In a motor's holding brake, springs push a steel armature forward against a friction disc, and a coil pulls it back. This part holds springs and coil and completes the magnetic path. The datum is the face toward the armature; angles are about the shaft.

- Coil: a ring from 31.2 to 41.8 mm diameter, 11.3 mm long; leads leave at 90° in an arm 5.9 mm wide.
- Six springs, 3.6 mm across, on a 23.75 mm radius from 0°; 12.12 mm long when the armature is 0.12 mm away. Total force 154 N.
- Three M3 screws from the front, same radius, at 30, 150 and 270°, hold the brake together.
- Motor's end shield, 16 mm behind the datum: a 28.01 mm seat with a 0.5 mm lead-in, shared with the 28 mm rear bearing, which starts 17.5 mm behind the datum; and three M3 screws on an 18.25 mm radius at 30, 150 and 250°, entering 3.4 mm.
- Shaft up to 14 mm; housing bore 54.5 mm.
- Holding torque 2.0 N m.
- 20,000 a year.

The part must carry flux, so it is soft S235, turned from bright bar and zinc plated. The coil's groove, 31 to 42 mm across, runs round the same axis, so it is turned too, in one chucking with the bore. Only the slot for the leads is milled. Plating comes last.

The groove is 11.8 mm deep. That leaves a 4.2 mm floor for the flux and for the shield's screws, whose tips stop 0.8 mm short of the coil.

Springs sit in the outer pole, in 3.8 mm pockets with 0.85 mm of steel on either side. At 12 mm deep, the pockets set the spring length with the armature at its gap.

The 19 mm bore keeps 2.5 mm of air round the shaft. That is some twenty times the working gap, so little flux strays there.

At the rear a 27.97 mm pilot, 1 mm high, centres the brake in the seat. Between the two chamfers only 0.2 mm runs at full diameter, enough to centre but not to carry load; the screws do that.

CAD program (build123d, mm):

```python
"""Brake body."""

from math import cos, radians, sin
from build123d import *

REAR_BEARING = (12, 17.1, 28, 8)
BRAKE_D = 53
BRAKE_L = 16
BRAKE_BORE = 19
BRAKE_PILOT_H = 1
COIL_GROOVE, COIL_DEPTH = (15.5, 21), 11.8  # its floor keeps the coil clear of the fixing screws' tips
FIXING_R, FIXING_ANGLES = sum(COIL_GROOVE) / 2, (30, 150, 250)  # uneven, so that the brake fits the shield one way only
POST_R = 23.75
POST_ANGLE = 30
POST_THREAD = 5.3
POST_DRILL = 6.5
SPRINGS = 6
SPRING_POCKET_D = 3.8
SPRING_POCKET = 12
LEAD_SLOT_W = 6
LEAD_SLOT_DEPTH = 3.5
UP = (Align.CENTER, Align.CENTER, Align.MIN)


def polar(r, angle):
    return r * cos(radians(angle)), r * sin(radians(angle))


def circle_of(r, count, start=0):
    return [polar(r, start + 360 * k / count) for k in range(count)]


POSTS, SPRING_SEATS = circle_of(POST_R, 3, POST_ANGLE), circle_of(POST_R, SPRINGS)
FIXINGS = [polar(FIXING_R, a) for a in FIXING_ANGLES]


def section(*points):
    """Half section (r, z) of something round."""
    with BuildSketch(Plane.XZ) as sketch:
        Polygon(*points, align=None)
    return sketch.sketch


BRAKE_PILOT_R = (REAR_BEARING[2] - 0.03) / 2

r = BRAKE_D / 2
with BuildPart() as part:
    revolve(section((BRAKE_BORE / 2, 0), (r - 0.3, 0), (r, 0.3), (r, BRAKE_L - 0.3), (r - 0.3, BRAKE_L), (BRAKE_PILOT_R, BRAKE_L),
                    (BRAKE_PILOT_R, BRAKE_L + BRAKE_PILOT_H - 0.3), (BRAKE_PILOT_R - 0.3, BRAKE_L + BRAKE_PILOT_H),
                    (BRAKE_BORE / 2, BRAKE_L + BRAKE_PILOT_H)), Axis.Z)
    with BuildSketch():
        Circle(COIL_GROOVE[1])
        Circle(COIL_GROOVE[0], mode=Mode.SUBTRACT)
    extrude(amount=COIL_DEPTH, mode=Mode.SUBTRACT)
    with Locations((0, POST_R)):
        Box(LEAD_SLOT_W, 10, LEAD_SLOT_DEPTH, align=UP, mode=Mode.SUBTRACT)
    with Locations(*POSTS):
        Hole(3 / 2, POST_THREAD)
        Hole(2.5 / 2, POST_DRILL)
    with Locations(*FIXINGS):
        Hole(3 / 2)
    with Locations(*SPRING_SEATS):
        Hole(SPRING_POCKET_D / 2, SPRING_POCKET)

result = part.part
```
